Chains run along one side of a roller bed, next to the rail. Design the lower half of their enclosure, 2,286 mm long. Measure from the bed's near end, the rail's underside and the rail's inner face.

- Rollers of 67 mm diameter cross it, centres 88.6 mm up, first at 57.15 mm, then every 114.3 mm. They must lift out upward.
- Chains reach 69 mm in from the rail. The guard may take 85 mm.
- An upper guard ends 89.4 mm up, in the same plane as your inner wall.
- A drive chain, 16.6 mm wide, passes down through the floor at 371.7 and 542.7 mm, 38.1 mm from the rail. It shifts a little when tensioned.
- On that same line, a guard below is held by two 1/4-20 screws at 412.75 and 501.65 mm, and an M12 sensor stands at 2,228.85 mm.

Caps bolted to the rail's ends close the enclosure at both ends. No gap may exceed 12 mm. It bears no load but knocks. We build 120 a year.

An L of 3 mm mild steel does it: a floor out to the rail, where it can be stitch-welded, and one wall on the roller side. The floor is 76.2 mm wide, which puts the wall's inner face 73.2 mm from the rail, about 4 mm clear of the chains.

The wall stops 88.4 mm up, practically on the roller axis. Each 73 mm scallop is therefore a half circle, open at the top, and a roller lifts straight out. Clearance round the tube is about 3 mm, and 1 mm remains under the upper guard.

Two windows let the drive chain through. They are 26 mm wide, for 4.7 mm each side of the pins, and 34 mm long, for the chain's slant and its shift in tensioning.

Outline, scallops and windows are lasered before the single bend. The two 8.75 mm holes for clinch nuts are drilled, because they need a closer size than our laser holds. The sensor hole is 12.5 mm.

The model, in build123d:

```python
"""Lower chain guard. The heel runs along y; the floor reaches to the drive rail's web.
x counts from the heel's outside, so the rail's inner face lies at x = 76.2."""

from build123d import *

INCH = 25.4
PY = (0, 1, 0)
ROLLERS = 20
ROLLER_PITCH = 4.5 * INCH
LENGTH = ROLLERS * ROLLER_PITCH
BETWEEN_RAILS = 27.5 * INCH
WEB_X = BETWEEN_RAILS / 2
RAIL_TOP = 28.75 * INCH
RAIL_DEPTH = 6 * INCH
RAIL_BOTTOM = RAIL_TOP - RAIL_DEPTH
AXLE_RISE = 3.5 * INCH
HOLE_LINE_Z = RAIL_BOTTOM + AXLE_RISE
ROLLER_YS = [(i + 0.5) * ROLLER_PITCH for i in range(ROLLERS)]
CLINCH_HOLE = 8.75
GUARD_T, BOX_WIDTH = 3, 3 * INCH
GUARD_SPLIT = 1  # gap between the upper and the lower wall
SCALLOP_D = 73
WINDOW_L, WINDOW_W, WINDOW_SPREAD = 34, 26, 171  # ways through the floor for the drive chain
AXLE_FLATS, AXLE_HOLE = 11 / 16 * INCH, 18  # the hole has room for its powder coat
RING_BORE = 17.6
AXLE_Z = HOLE_LINE_Z - (AXLE_HOLE - AXLE_FLATS) / 2  # each axle rests on the lower flats of its holes
ROLLER_Z = AXLE_Z - (RING_BORE - AXLE_FLATS) / 2  # and its bearings rest on it
TIP_R = 48  # full teeth, ANSI B29.1
INNER_ROW, OUTER_ROW = 2.375 * INCH, 1.5 * INCH  # from the web
ROW_XS = (WEB_X - INNER_ROW, WEB_X - OUTER_ROW)
DRIVEN = 3  # the drive chain wraps this roller and the next, counted from 0
DRIVE_Y = ROLLER_YS[DRIVEN] + ROLLER_PITCH / 2
SENSOR_HOLE = 12.5
SENSOR_GAP = 1  # the roller rests at its lowest, so its play can only widen this, to 1.7
SENSOR_AT = Vector(ROW_XS[1], ROLLER_YS[-1], ROLLER_Z - TIP_R - SENSOR_GAP)
TRAY_TAB_HOLES = 3.5 * INCH


def folded_section(foot, rise, t):
    """Sheet with one square bend, inside radius t. The heel is at the origin, the foot runs to +x, the wall to +y."""
    with BuildSketch(mode=Mode.PRIVATE) as section:
        with Locations((2 * t, 2 * t)):
            Circle(2 * t)
            Circle(t, mode=Mode.SUBTRACT)
        Rectangle(2 * t, 2 * t, align=Align.MIN, mode=Mode.INTERSECT)
        with Locations((0, 2 * t)):
            Rectangle(t, rise - 2 * t, align=Align.MIN)
        if foot > 2 * t:
            with Locations((2 * t, 0)):
                Rectangle(foot - 2 * t, t, align=Align.MIN)
    return section.sketch


with BuildPart() as guard:
    extrude(Plane.XZ * folded_section(BOX_WIDTH, AXLE_RISE - GUARD_SPLIT / 2, GUARD_T), amount=LENGTH, dir=PY)
    with BuildSketch(Plane.YZ):
        with Locations(*[(y, AXLE_RISE) for y in ROLLER_YS]):
            Circle(SCALLOP_D / 2)
    extrude(amount=GUARD_T, mode=Mode.SUBTRACT)
    with BuildSketch():  # drive chain windows, and holes for clinch nuts and speed switch
        with Locations((BOX_WIDTH - OUTER_ROW, DRIVE_Y)):
            with GridLocations(0, WINDOW_SPREAD, 1, 2):
                RectangleRounded(WINDOW_W, WINDOW_L, GUARD_T)
            with GridLocations(0, TRAY_TAB_HOLES, 1, 2):
                Circle(CLINCH_HOLE / 2)
        with Locations((BOX_WIDTH - OUTER_ROW, SENSOR_AT.Y)):
            Circle(SENSOR_HOLE / 2)
    extrude(amount=GUARD_T, mode=Mode.SUBTRACT)

result = guard.part
```
